Hold a wheel's gearmotor on the robot's floor plate, in line with the axle. Heights are from the axle's axis; distances run inboard from the wheel's middle plane.

The plate's top is 32.65 mm below the axis. It has two M5 threads at 66 mm, 20 mm to either side of the axis. The motor's face is at 88 mm, with its body further inboard. The face has a pilot Ø22 × 2 on the axis, and four M4 threads, 7 mm deep, on Ø35 at 45°. A Ø26 coupling turns from 57 to 82 mm; the wheel's bearing block ends at 52 mm.

The motor weighs 1 kg, is 136 mm long, and turns back with up to 6.5 N m. The coupling accepts 2 mm of offset. Damp air. Four a robot, 200 a year.

An angle from one strip does the job: upright against the motor, foot on the plate. Cut by laser and bent once, it needs no tooling. I use 3.04 mm S235, powder-coated against the damp.

The foot points toward the wheel and uses the free space under the coupling, with nearly 17 mm between them. It is 32 mm long and ends 4 mm before the bearing block. Its two screws, 40 mm apart, take the motor's torque as 6.5 / 0.040 = 163 N each.

The hanging motor puts about 0.7 N m on the bend. Over the 56 mm width that is some 8 MPa. The motor's torque asks more of the foot: 163 N, at 20.5 mm from screw to upright, puts 3.3 N m on half the width, or some 78 MPa. Together that is 86 MPa, against the 235 MPa at which S235 yields. The weight tilts the motor by less than 0.1°, so the strip stays stiff.

The pilot hole is Ø22.3, and the 3 mm sheet is thicker than the pilot is high. The foot's holes are Ø6 for M5, so the motor can be shifted into line before tightening; the coupling takes the rest.

The part in OpenSCAD (millimetres):

```openscad
// Motor bracket. The origin is on the axle's axis, in the wheel's middle plane; +y is up and -z is inboard.

$fn = 96;
eps = 0.01;

WHEEL_R = 62.5;
CLEAR_4 = 4.5;
CLEAR_5 = 5.5;

DRIVE_Z = -88;
DRIVE_PCD = 35;
DRIVE_PILOT = 22;
BRACKET_T = 3.04;
BRACKET_R = 3.2;
BRACKET_W = 56;
BRACKET_TOP = 24;
BRACKET_FOOT = 32;
BRACKET_SCREW = [20, -66];
FLOOR_Z = 23.5;
FLOOR_T = 6.35;
FLOOR_TOP = FLOOR_Z + FLOOR_T;
AXLE_H = WHEEL_R - FLOOR_TOP;

// An L-shaped strip with its outer corner at the origin, bent to an inside radius.
module bent_strip(size, thickness, radius) {
    bend = radius + thickness;
    intersection() {
        square(size);
        difference() {
            translate([bend, bend]) offset(r = bend) square(size);
            translate([bend, bend]) offset(r = radius) square(size);
        }
    }
}

// A hole through the sheet, from its face at z = 0 upwards.
module through(d) {
    translate([0, 0, -eps]) cylinder(d = d, h = BRACKET_T + 2 * eps);
}

module bracket_holes() {
    translate([0, 0, DRIVE_Z]) {
        through(DRIVE_PILOT + 0.3);
        for (k = [0 : 3])
            rotate([0, 0, 45 + 90 * k]) translate([DRIVE_PCD / 2, 0, 0]) through(CLEAR_4);
    }
    for (x = [-1, 1])
        translate([x * BRACKET_SCREW[0], -AXLE_H, BRACKET_SCREW[1]])
            rotate([-90, 0, 0]) through(CLEAR_5 + 0.5);
}

module bracket() {
    difference() {
        translate([0, -AXLE_H, DRIVE_Z])
            rotate([90, 0, 90])
                linear_extrude(height = BRACKET_W, center = true)
                    bent_strip([BRACKET_TOP + AXLE_H, BRACKET_FOOT], BRACKET_T, BRACKET_R);
        bracket_holes();
    }
}

bracket();
```
